Cooling air leaves a drone's body upward through eight slots in its lid, a field 48 mm long and 58 mm wide, and rain must not come back the same way. This part closes the slots from below. It lies against the lid's flat underside, which slopes by about 3°. A duct ends 0.2 mm beneath it, with a mouth of 61 x 65 mm outside and a rim 1.65 mm wide. The fan moves at most 11 m³/h and builds little pressure. The drone flies in rain and dust from -20 to 40 °C, and 10,000 parts are needed a year.

The part has to pass air freely and stop drops, which a thin water-repellent polyester mesh does. At full flow, 11 m³/h through roughly 1,350 mm² of slots is only about 2.3 m/s.

The sheet is 0.2 mm thick, so it follows the sloping underside without being formed. I cut it to 61 x 65 mm, the outside of the duct's mouth. That leaves 6.5 mm beyond the slots at each end and about 3 mm at each side for the glue, and keeps the glue out of the air's way.

The outline is a plain rectangle with 4 mm corners. A steel-rule die cuts it in one stroke, and rounded corners are less likely to lift.

The part in CadQuery (millimetres):

```python
"""Grille mesh. Water-repellent mesh: air leaves by it, rain stays out."""

import cadquery as cq

MESH = (61, 65, 0.2)

mesh = (
    cq.Workplane("XY")
    .box(*MESH, centered=(True, True, False))
    .edges("|Z")
    .fillet(4)
)

result = mesh
```
